A glue robot carries its cartridge in an upright pressure tube, which the operator removes for cleaning. Two identical supports, one above the other, hold the tube to a mast.

- Tube: 54 mm outside diameter, 2 mm wall, anodised.
- The mast's flat face is 34 mm behind the tube's axis. Two M4 countersunk screws come through it at ±14 mm and stand out 6 mm.
- The tube slides in from above and is released by hand, without tools, from the front.
- Its axis must come back to the same place each time.
- The full holder weighs about 1 kg and is moved up and down at up to 5 m/s², so it pulls with 15 N.
- Quantity: 800 a year.

A closed ring needs no hinge or loose half, and the tube can enter from above. Each is milled from 6061-T6, 63 mm wide and 8 mm thick.

- The bore is 54.2 mm with a small lead-in at the top. Its centre lies 0.1 mm in front of the tube's axis, so a tube pushed back onto the rear of the bore stands exactly 34 mm from the mast.
- An M4 thread through the front takes a thumb screw that does the pushing. The wall there gives it 5.8 mm of thread. About 250 N from the fingers, at a friction of 0.15 on two faces, holds 75 N against the 15 N.
- The sides are 4.4 mm thick at their narrowest.
- Behind the bore the wall is 7 mm in the middle but nearly 11 mm at ±14 mm. The mast's screws enter there, in threads 7.2 mm deep that stop short of the bore.

CAD program (CadQuery, mm):

```python
"""Holder clamp."""

import math
import cadquery as cq

PITCH = {4: 0.7}
LEAD_IN = 0.3
HOLDER_Y = -42
MAST_T = 8
RING_W = 63
RING_FRONT = 33
RING_T = 8
RING_SCREW_X = 14
TUBE_D = 54


def core(size):
    return round(size - PITCH[size], 1)


def tap(size, depth):
    """A blind tapped hole that runs from the origin towards -y."""
    r = core(size) / 2
    drilled = depth + round(2 * PITCH[size], 1)
    tip = r / math.tan(math.radians(118 / 2))
    return (
        cq.Workplane("XY")
        .polyline([
            (0, 0),
            (size / 2, 0),
            (size / 2, -depth),
            (r, -depth),
            (r, -drilled),
            (0, -drilled - tip),
        ])
        .close()
        .revolve(360, (0, 0, 0), (0, 1, 0))
    )


back = -HOLDER_Y - MAST_T
clamp = (
    cq.Workplane("XY")
    .box(RING_W, RING_FRONT + back, RING_T)
    .translate((0, (back - RING_FRONT) / 2, 0))
)

# A flat-bottomed bore with a lead-in.
bore = (
    cq.Workplane("XY", origin=(0, -0.1, -RING_T / 2))
    .circle((TUBE_D + 0.2) / 2)
    .extrude(RING_T)
)
clamp = clamp.cut(bore).faces(">Z").edges("%CIRCLE").chamfer(LEAD_IN)

clamp = clamp.cut(cq.Workplane("XZ").circle(4 / 2).extrude(RING_FRONT))
for x in (-RING_SCREW_X, RING_SCREW_X):
    clamp = clamp.cut(tap(4, 7.2).translate((x, back, 0)))

result = clamp
```
